- Covers the gears under each motor pod of a quadcopter and lets the motor's cooling air out. 200,000 a year.
- Datum: the rotor axis, and the flat joint with the pod above.
- The pod's outline at the joint is an egg: radius 15.5 mm round the rotor axis, radius 13.5 mm round a point 12.5 mm inboard, joined by tangents.
- On the outboard half, a locating lip of 14.15 mm radius hangs 1.5 mm below the joint.
- The pod has holes for two 2 mm screws, 17.5 mm from the axis at ±73° from outboard.
- Inside turn a 25 mm gear, down to 10 mm below the joint, and a 5.5 mm pinion 14.4 mm inboard, down to 10.2 mm.
- The motor's mount hangs inside too, down to 5 mm below the joint, where it reaches 11.7 mm from the egg's inboard centre.
- Outdoors over grass; knocks in a bad landing.

The cup has to continue the pod's outline, clear two gears and the motor's mount, and breathe. I mould it in ABS, 1.2 mm thick, parted on the rim.

It is 12 mm deep, so its floor lies 0.6 mm below the pinion and 0.8 mm below the gear. The walls lean in 4° and the bottom edge is rounded to 3.5 mm, which helps it leave the mould and slide over grass. At the rim the inner radius is 14.3 mm, 0.15 mm clear of the pod's lip. Round the inboard end it is 11.95 mm at the foot of the motor's mount, 0.25 mm clear.

Two small ears carry 2.3 mm holes for the screws. Air leaves by three slots, 5 mm wide, that cut the floor's edge round the inboard end beneath the motor. They point down, so the mould's cavity forms them without slides. Four windows, 2 mm high, open the side walls near the rim; these do need slides.

The model, in FreeCAD:

```python
"""Pod cup. The rotor axis is z and outboard is +x. z = 0 is the floor's underside, so the joint with the pod is at z = 12.
CUP_TOP, CUP_BOTTOM and CUP_WINDOW_Z are heights above the ground when the quadcopter stands on it."""

import math
import FreeCAD as App
import Part
from FreeCAD import Vector

CLEAR = 2.3
BOSS = 4.6
POD_SCREW_R = 17.5
POD_SCREWS = (73, -73)
CUP_TOP, CUP_BOTTOM, CUP_R, CUP_NOSE_R, CUP_NOSE, CUP_WALL, CUP_DRAFT, CUP_ROUND = 131, 119, 15.5, 13.5, 12.5, 1.2, 4, 3.5
CUP_SLOTS, CUP_SLOT = (0, 50, -50), (4.4, 5, 3)  # round the nose, where the motor's cooling air leaves
CUP_WINDOW_Z, CUP_WINDOW_HEIGHT = 128, 2
CUP_WINDOWS = [(90, 4, 9), (-90, -4, 9), (0, 7, 3), (0, -7, 3)]  # the way it looks, offset to its left, length


def polar(radius, degrees, u=0):
    return u + radius * math.cos(math.radians(degrees)), radius * math.sin(math.radians(degrees))


def outline(z, *pieces):
    """A closed wire at height z, of lines (2 points) and arcs (3 points)."""
    edges = []
    for piece in pieces:
        points = [Vector(x, y, z) for x, y in piece]
        curve = Part.LineSegment(*points) if len(points) == 2 else Part.Arc(*points)
        edges.append(curve.toShape())
    return Part.Wire(edges)


def rounded(length, width, corner, z=0):
    """A rectangle with round corners, or a slot where the corners meet."""
    x, y = length / 2, width / 2
    a, b = x - corner, y - corner
    if math.isclose(2 * corner, width):
        return outline(
            z,
            [(-a, -y), (a, -y)],
            [(a, -y), (x, 0), (a, y)],
            [(a, y), (-a, y)],
            [(-a, y), (-x, 0), (-a, -y)],
        )
    k = corner * (1 - math.sqrt(0.5))
    return outline(
        z,
        [(-a, -y), (a, -y)],
        [(a, -y), (x - k, k - y), (x, -b)],
        [(x, -b), (x, b)],
        [(x, b), (x - k, y - k), (a, y)],
        [(a, y), (-a, y)],
        [(-a, y), (k - x, y - k), (-x, b)],
        [(-x, b), (-x, -b)],
        [(-x, -b), (k - x, k - y), (-a, -y)],
    )


def taper(length, width, tip, root, corner, angle):
    """A rib, pad or core along z, of that size at its tip and drafted toward its root."""
    grow = abs(root - tip) * math.tan(math.radians(angle))
    return Part.makeLoft([
        rounded(length, width, corner, tip),
        rounded(length + 2 * grow, width + 2 * grow, corner + grow, root),
    ], True, True)


def egg(z, inset=0.0):
    """The plan of a pod cup, round the rotor axis."""
    r, nose = CUP_R - inset, CUP_NOSE_R - inset
    side = 90 + math.degrees(math.asin((r - nose) / CUP_NOSE))
    front = [polar(r, -side), (r, 0), polar(r, side)]
    back = [polar(nose, side, -CUP_NOSE), (-CUP_NOSE - nose, 0), polar(nose, -side, -CUP_NOSE)]
    return outline(z, front, [front[-1], back[0]], back, [back[-1], front[0]])


def egg_cup(bottom, top, inset, radius):
    """A solid egg that narrows from its top to a rounded bottom."""
    shrink = (top - bottom) * math.tan(math.radians(CUP_DRAFT))
    body = Part.makeLoft([egg(bottom, inset + shrink), egg(top, inset)], True, True)
    return body.makeFillet(radius, [e for e in body.Edges if abs(e.CenterOfMass.z - bottom) < 1e-4])


def place(shape, position, angle):
    x, y = position
    placement = App.Placement(Vector(x, y, 0), App.Rotation(Vector(0, 0, 1), angle))
    return shape.transformed(placement.toMatrix())


def cup_slots():
    slot = taper(*CUP_SLOT, -1, 0.6, 2)
    return [place(slot, polar(CUP_NOSE_R - 1.5, 180 + a, -CUP_NOSE), a) for a in CUP_SLOTS]


def cup_window(way, side, length):
    window = Part.Face(rounded(length, CUP_WINDOW_HEIGHT, 0.5)).extrude(Vector(0, 0, 2 * CUP_R))
    # x to y, y to z, z to x
    window.Placement = App.Placement(
        Vector(CUP_R - 6, side, CUP_WINDOW_Z - CUP_BOTTOM), App.Rotation(Vector(1, 1, 1), 120)
    )
    return window.rotated(Vector(0, 0, 0), Vector(0, 0, 1), way)


height = CUP_TOP - CUP_BOTTOM
room = egg_cup(CUP_WALL, height, CUP_WALL, CUP_ROUND - CUP_WALL)
cup = egg_cup(0, height, 0, CUP_ROUND)
ear = taper(BOSS + 3, BOSS, height - CUP_WALL, height, BOSS / 2, 2)
cup = cup.fuse([place(ear, polar(POD_SCREW_R - 1.5, a), a) for a in POD_SCREWS]).removeSplitter()
cup = cup.cut(room)
depth = CUP_WALL + 0.1
holes = [Part.makeCylinder(CLEAR / 2, depth, Vector(*polar(POD_SCREW_R, a), height - depth)) for a in POD_SCREWS]
cup = cup.cut(holes)
cup = cup.cut([*cup_slots(), *(cup_window(*each) for each in CUP_WINDOWS)])

result = cup.removeSplitter()
Part.show(result)
```
